Middle bone of a robot finger, 400 a year. Datum: its lower joint axis; y to the back, z to the tip.

Below, it turns by 91° between cheeks 8.2 mm apart and rounded to 3.6 mm. The 2 mm pin runs in a bronze bush, 3 mm outside, 8 mm long, held in your part. A coupler 3 mm thick pulls it closed on a 2 mm pin at (-4.4, 3.2), with 194 N in normal use and an estimated 530 N at worst. A coil spring, 4 mm outside and 3.7 mm wide, sits round the bush. The lower segment's back wall ends at z = 5.9.

Above, at (0, 22), a 2 mm pin carries the end segment's 8 mm tongue, which folds 89° toward the palm. That joint's spring leg presses on a wall face at y = 5.8.

A second 3 mm coupler passes through, from (2.4, 3.8) to (-3.6, 25). Fingers are 19.2 mm apart.

Two couplers and a spring must find room in a part only 22 mm between joints, so it becomes a tube with a split tongue below and a fork above. I mill it from 7075: light, strong enough for thin walls, and free of tooling cost.

The 8 mm tongue has a 3.8 mm slot for the spring and the coupler's eye. That leaves prongs of 2.1 mm. At 530 N the coupler's pin presses on them with 530 / (2 × 2.1 × 2) = 63 MPa.

The body is 14.4 mm wide and 14 mm thick. Its back wall is 1.2 mm, which puts the inner face at y = 5.8, where the spring leg needs it. The upper fork is 8.2 mm wide, and the palm wall stops 7.6 mm below the upper joint so that the end segment can fold.

The shoulders are cut back to clear the lower cheeks. On the back, the wall starts at z = 6.2, leaving a seam of 0.3 mm.

The model, in FreeCAD:

```python
"""Medium middle segment."""

import math
import FreeCAD as App
import Part
from FreeCAD import Vector


def polar(radius, angle, about=(0, 0)):
    return about[0] + radius * math.cos(math.radians(angle)), about[1] + radius * math.sin(math.radians(angle))


PIN_SEAT = 2
BUSH_SEAT = 3
LEAD_IN = 0.3
SIDE_PLAY = 0.1
LENGTHS = {"Short": (39, 20, 22), "Medium": (42, 22, 24), "Long": (47, 24, 24)}  # first, middle and end segment
FIRST_T = 15
MIDDLE_W, MIDDLE_T = 14.4, 14
PALM_EDGE_R, BACK_EDGE_R = 3, 5
TUBE_WALL, TUNNEL_W = 1.2, 6.4
TONGUE_W = 8
TONGUE_R = 3.1
CHEEK_R = 3.6
FORK_W, FORK_R, TONGUE_NECK_R = TONGUE_W + 2 * SIDE_PLAY, 2.1, 1.4
SLOT_END = 6.3
TUNNEL_END = 8.3
RELIEF, RELIEF_R = 7.6, 3  # the palm wall ends this far below a joint
SHOULDER, SHOULDER_BEVEL = 4.2, ((-7, 5.9), (-2.8, 4.2))
BACK_SEAM, SEAM, SHOULDER_STEP = 5.9, 0.3, (-1, 1.5)
MIDDLE_CURL = polar(5.4, 144)
MIDDLE_STAY = polar(4.5, 58)  # second coupler's pin in the first segment, from the middle joint
EYE_R = 2.3
JOINT_SPRING = (0.35, 4, 3.7)
SLOT_W = JOINT_SPRING[2] + SIDE_PLAY
THROUGH = 60


def side_plane(x):
    """Profile x runs along y, profile y along z."""
    return App.Placement(Vector(x, 0, 0), App.Rotation(Vector(1, 1, 1), 120))


def level(z):
    return App.Placement(Vector(0, 0, z), App.Rotation())


def belt(plane, *wheels):
    """The face inside a belt laid anticlockwise round wheels (x, y, r): r > 0 is a round, r < 0 a hollow, r = 0 a corner."""
    spans = []
    for (xa, ya, ra), (xb, yb, rb) in zip(wheels, wheels[1:] + wheels[:1]):
        way = math.degrees(math.atan2(yb - ya, xb - xa) + math.asin((ra - rb) / math.hypot(xb - xa, yb - ya)))
        spans.append((Vector(*polar(ra, way - 90, (xa, ya)), 0), Vector(*polar(rb, way - 90, (xb, yb)), 0), way))
    edges = []
    for (x, y, r), (_, arrives, way_in), (leaves, goes_to, way_out) in zip(wheels, spans[-1:] + spans, spans):
        if r:
            turn = (way_out - way_in) % 360 if r > 0 else -((way_in - way_out) % 360)
            middle = Vector(*polar(r, way_in + turn / 2 - 90, (x, y)), 0)
            edges.append(Part.Arc(arrives, middle, leaves).toShape())
        edges.append(Part.LineSegment(leaves, goes_to).toShape())
    face = Part.Face(Part.Wire(edges))
    face.Placement = plane
    return face


def rounded(plane, *corners):
    """The face inside corners (x, y, radius), listed anticlockwise."""
    wheels = []
    for before, (x, y, r), after in zip(corners[-1:] + corners, corners, corners[1:] + corners[:1]):
        way_in = math.degrees(math.atan2(y - before[1], x - before[0]))
        turn = (math.degrees(math.atan2(after[1] - y, after[0] - x)) - way_in + 180) % 360 - 180
        signed = math.copysign(r, turn)
        centre = polar(signed / math.cos(math.radians(turn / 2)), way_in + turn / 2 + 90, (x, y))
        wheels.append((*centre, signed))
    return belt(plane, *wheels)


def box(plane, x0, x1, y0, y1, low_r, high_r):
    """A rectangle, with one radius at its two low corners and one at its two high ones."""
    return rounded(plane, (x0, y0, low_r), (x1, y0, low_r), (x1, y1, high_r), (x0, y1, high_r))


def slot(plane, start, end, width):
    return belt(plane, (*start, width / 2), (*end, width / 2))


def lead_ins(part, d, way, *points):
    """Chamfers the mouths of holes that lie at these points and face that way."""
    for p in points:
        part = part.cut(Part.makeCone(d / 2 + LEAD_IN, d / 2 - LEAD_IN, 2 * LEAD_IN, p, -way))
    return part


def pin_holes(part, d, width, *points, sides=(1, -1)):
    """Cuts reamed holes along x through the part, with a lead-in on the faces of that width."""
    for p in points:
        part = part.cut(Part.makeCylinder(d / 2, 2 * THROUGH, Vector(-THROUGH, *p), Vector(1, 0, 0)))
    for side in sides:
        part = lead_ins(part, d, Vector(side, 0, 0), *[Vector(side * width / 2, *p) for p in points])
    return part


def tube_section(z, width, thickness):
    return box(level(z), -width / 2, width / 2, -thickness / 2, thickness / 2, PALM_EDGE_R, BACK_EDGE_R)


def fork(z, thickness):
    """The gap between two cheeks: open to the palm side, closed by the back wall."""
    return box(level(z), -FORK_W / 2, FORK_W / 2, -thickness, thickness / 2 - TUBE_WALL, 0, FORK_R)


def tunnel(z, thickness):
    reach = thickness / 2 - TUBE_WALL - TUNNEL_W / 2
    return slot(level(z), (0, -reach), (0, reach), TUNNEL_W)


def cheek_end(length):
    """Round the joint at this length, and down the palm side past the room that the next segment folds into."""
    return (0, length, CHEEK_R), (-CHEEK_R - RELIEF_R, length - RELIEF + RELIEF_R, -RELIEF_R), (-FIRST_T, length - RELIEF, 0)


length = LENGTHS["Medium"][1]

back, seam, neck_r = MIDDLE_T / 2 + 1, BACK_SEAM + SEAM, TONGUE_NECK_R
neck_y = MIDDLE_STAY[0] + 0.1

segment = tube_section(-5, MIDDLE_W, MIDDLE_T).extrude(Vector(0, 0, length + 10))
outline = belt(side_plane(-MIDDLE_W),
               (0, 0, TONGUE_R), (neck_y, MIDDLE_STAY[1], -neck_r), (neck_y, seam - neck_r, -neck_r),
               (back, seam, 0), (back, length + SHOULDER - SEAM, 0),
               *cheek_end(length), (-FIRST_T, SHOULDER_BEVEL[0][1], 0), (*SHOULDER_BEVEL[0], 0), (*MIDDLE_CURL, EYE_R))
segment = segment.common(outline.extrude(Vector(2 * MIDDLE_W, 0, 0)))

for side in (1, -1):  # shoulders, clear of the first segment's cheeks
    room = rounded(side_plane(side * TONGUE_W / 2),
                   (-back, -5, 0), (back, -5, 0), (back, seam, 0), (SHOULDER_STEP[1], seam, 2),
                   (SHOULDER_STEP[0], SHOULDER, 0), *[(*p, 0) for p in SHOULDER_BEVEL[::-1]],
                   (-back, SHOULDER_BEVEL[0][1], 0))
    segment = segment.cut(room.extrude(Vector(side * MIDDLE_W, 0, 0)))

segment = segment.cut(fork(length - RELIEF, MIDDLE_T).extrude(Vector(0, 0, 20)))
segment = segment.cut(tunnel(TUNNEL_END, MIDDLE_T).extrude(Vector(0, 0, length)))
reach = MIDDLE_T / 2 - TUBE_WALL - SLOT_W / 2 - 0.1
segment = segment.cut(slot(level(-5), (0, -reach), (0, reach), SLOT_W).extrude(Vector(0, 0, length)))
segment = segment.cut(slot(level(SLOT_END), (0, -MIDDLE_T), (0, 0), SLOT_W).extrude(Vector(0, 0, -12)))
segment = segment.removeSplitter()

segment = pin_holes(segment, BUSH_SEAT, TONGUE_W, (0, 0))
segment = pin_holes(segment, PIN_SEAT, TONGUE_W, MIDDLE_CURL, sides=[1])
segment = pin_holes(segment, PIN_SEAT, MIDDLE_W, (0, length))

result = segment.removeSplitter()
Part.show(result)
```
